A screw feeder on a benchtop machine stands on an 8 mm plate, and this part holds one corner of that plate above the machine's deck. With the deck's top face as datum, the plate's underside must lie at 28 mm, level at all four corners, which form a rectangle of 60 x 144 mm. At each corner an M5 screw runs down through the plate, along this part's axis, into a thread in the deck, and pulls with about 4 kN. Feeder and plate weigh about 3 kg, and a nozzle taps the feeder with up to 7 N at every pickup. The place is dry and indoors; 1,200 are needed a year.

The screw's pull is the load that counts; the feeder adds about 10 N a corner. A plain tube round the screw takes it in pure compression. I make it 14 mm outside with a 5.5 mm bore, the normal clearance for M5. That leaves 130 mm² of ring, so 4,000/130 = 31 MPa, far below the yield of 6061-T6 at about 275 MPa. The same ring spreads the pull on plate and deck.

Length is the only size that needs care, because four unequal posts would tilt the feeder. The post is turned and drilled from bar, parted off, then faced to 28 mm. It has no thread of its own: the screw passes through and ties plate, post and deck together.

The model, in build123d:

```python
"""Stand post."""

from build123d import *

CLEARANCE = {3: 3.4, 4: 4.5, 5: 5.5, 6: 6.6}
STAND_POST_D = 14
STAND_POST_H = 28
LOW, HIGH = (Align.CENTER, Align.CENTER, Align.MIN), (Align.CENTER, Align.CENTER, Align.MAX)
CUT = Mode.SUBTRACT


def top(z, spots):
    return [Location((x, y, z)) for x, y in spots]


CENTRE = [(0, 0)]


def boss(places, d, height, mode=Mode.ADD):
    with Locations(*places):
        Cylinder(d / 2, abs(height), align=LOW if height > 0 else HIGH, mode=mode)


def disc(d, z0, z1, mode=Mode.ADD):
    boss(top(z0, CENTRE), d, z1 - z0, mode)


outside = STAND_POST_D
bore = CLEARANCE[5]
length = STAND_POST_H

with BuildPart() as tube:
    disc(outside, 0, length)
    disc(bore, 0, length, CUT)

result = tube.part
```
